Behind a table for hot castings we need a guard that holds a part-present sensor and shields its tail and cable from whatever falls from above.

Heights are from the table. A 120 mm square column stands behind it, and a block on its front gives your mounting face: 40 mm ahead of the column, 100 mm wide, from 64 to 128 mm high. It has two M6 threads, 28 mm either side of centre, at 75 mm. At 110 mm a 20 mm hole takes the back of the sensor, which has an M18 x 1 thread and looks forward.

Castings will bump it, and it gets sprayed. Forty a year, please.

One bend makes both the upright face for the sensor and a roof over its cable. I choose 3 mm DC01, laser-cut, bent and powder coated; 3 mm also gives the M18 x 1 hole three threads.

The face is 70 mm high and 580 mm long. Its top is at 134 mm, which leaves 6 mm above the mounting block for the roof's thickness and the inside bend. Two 6.6 mm holes match the block's threads, and the sensor's hole sits on the same centreline.

The roof runs 100 mm back. Since the column is in its way, it has a notch 124 mm wide with 6 mm corners, leaving 2 mm at the column's front and sides. The plate can therefore slide in from the front after the stand is welded.

Outline edges are broken by 0.3 mm, as people reach across the table here.

The model, in CadQuery:

```python
"""Angle plate. Its origin lies at mid-length on the front face, level with the roof's top, 134 mm above the table; y runs back toward the column."""

import cadquery as cq

HEAVY_SHEET = 3
CLEAR = {4: 4.5, 5: 5.5, 6: 6.6, 8: 9, 10: 11, 12: 13.5, 16: 17.5}
EDGE_BREAK = 0.3  # on cut edges that a hand meets

BEAM_D = 90
SEAT_CUT = 2
GUIDE_H = 30
GUIDE_OUT = GUIDE_H - SEAT_CUT
GUIDE_Y, SEAT_DEPTH, SIDE_T = BEAM_D + GUIDE_OUT, 1, 12
SIDE_Y = GUIDE_Y - SEAT_DEPTH
SIDE_BACK = SIDE_Y + SIDE_T
COLUMN_SIDE = 120
SEAT_PAD = (180, 180, 10)
SEAT_SHIM = 2
COLUMN_FRONT = SIDE_BACK + SEAT_SHIM + SEAT_PAD[2]
COLUMN_Y = COLUMN_FRONT + COLUMN_SIDE / 2
BEARER = 40
ANGLE_L = 580
ANGLE_H = 70
ANGLE_D = 100
ANGLE_SCREWS = [(-28, -59), (28, -59)]
CHECK_SENSOR_Z = -24
ANGLE_Y = COLUMN_FRONT - BEARER - HEAVY_SHEET

t = HEAVY_SHEET

# Sheet with a square bend of inside radius t
part = (
    cq.Workplane("YZ", origin=(-ANGLE_L / 2, 0, 0))
    .moveTo(ANGLE_D, 0)
    .lineTo(2 * t, 0)
    .tangentArcPoint((0, -2 * t), relative=False)
    .lineTo(0, -ANGLE_H)
    .lineTo(t, -ANGLE_H)
    .lineTo(t, -2 * t)
    .tangentArcPoint((2 * t, -t), relative=False)
    .lineTo(ANGLE_D, -t)
    .close()
    .extrude(ANGLE_L)
)

# Notch around the column
column = (
    cq.Workplane("XY")
    .box(COLUMN_SIDE + 4, COLUMN_SIDE + 4, t)
    .edges("|Z")
    .fillet(6)
    .translate((0, COLUMN_Y - ANGLE_Y, -t / 2))
)
part = part.cut(column)

# Chamfer the outline on both sides, but not the bend lines or the edges across the sheet
bend_lines = cq.selectors.BoxSelector((-1, -1, -2 * t - 1), (1, 2 * t + 1, 1))
part = (
    part.edges(-bend_lines)
    .filter(lambda edge: edge.Length() > t + 0.01)
    .chamfer(EDGE_BREAK)
)

part = (
    part.copyWorkplane(cq.Workplane("XZ"))
    .pushPoints(ANGLE_SCREWS)
    .hole(CLEAR[6], t)
    .copyWorkplane(cq.Workplane("XZ"))
    .pushPoints([(0, CHECK_SENSOR_Z)])
    .hole(18, t)  # M18 x 1
)

result = part
```
